The pickup of a roughness tester reaches into bores with a slender nose. This part is the nose's body: it carries the skid that slides on the work and guards the stylus arm inside. Distances are ahead of the pickup barrel's front face, along the part's axis.

- The barrel holds it in a 3.45 mm bore, 6.5 mm deep.
- The skid's collar, also bored 3.45 mm, sits from 13 to 19 mm. The work pushes it up with at most 0.4 N, at 17.2 mm.
- The arm lies on the axis, 1.2 mm wide and 1 mm high. It ends at 16.8 mm, where it swings 0.63 mm up and down and must touch nothing.
- The stylus, 0.5 mm thick, points down at 16 mm and leaves through a 1.2 mm hole in the skid.
- A separate cap closes the front.
- Dry workshop, 5 to 40 °C, some dust.
- 1,200 a year.

The swinging arm sets the bore. At full swing its corners are 0.5 + 0.63 = 1.13 mm from the axis in height and 0.6 mm to the side, so they reach √(1.13² + 0.6²) = 1.28 mm out. A 2.8 mm bore leaves 0.12 mm. The seats in barrel and skid ask for 3.4 mm outside, which makes the wall 0.3 mm. A 0.5 mm wall would foul the arm.

That thin wall is strong enough. The skid's 0.4 N at 17.2 mm gives 6.9 N mm on a section modulus of 2.1 mm³, or about 3.3 MPa.

So the part is drawn 304 stainless tube, sawn to 19 + 6.5 = 25.5 mm and bonded into its seats. The only other feature is a 1.2 mm hole, drilled in a jig 3 mm from the front end. It matches the skid's and leaves 0.35 mm round the stylus. It goes through the lower wall only, so no dust falls in from above.

The model, in FreeCAD:

```python
"""Nose tube. Its front end lies on z = 0, z runs back towards the barrel, and -Y is down.

NOSE_X and STYLUS_X count backwards from a point 3 mm behind the barrel's front face.
"""

import FreeCAD as App
import Part
from FreeCAD import Vector

NOSE_D = 3.4
NOSE_WALL = 0.3
NOSE_X = (-22, 3.5)
STYLUS_X = -19
STYLUS_HOLE = 1.2

length = NOSE_X[1] - NOSE_X[0]
tube = Part.makeCylinder(NOSE_D / 2, length)
bore = Part.makeCylinder(NOSE_D / 2 - NOSE_WALL, length)
stylus_hole = Part.makeCylinder(
    STYLUS_HOLE / 2, NOSE_D, Vector(0, 0, STYLUS_X - NOSE_X[0]), Vector(0, -1, 0)
)

result = tube.cut(bore).cut(stylus_hole)
Part.show(result)
```
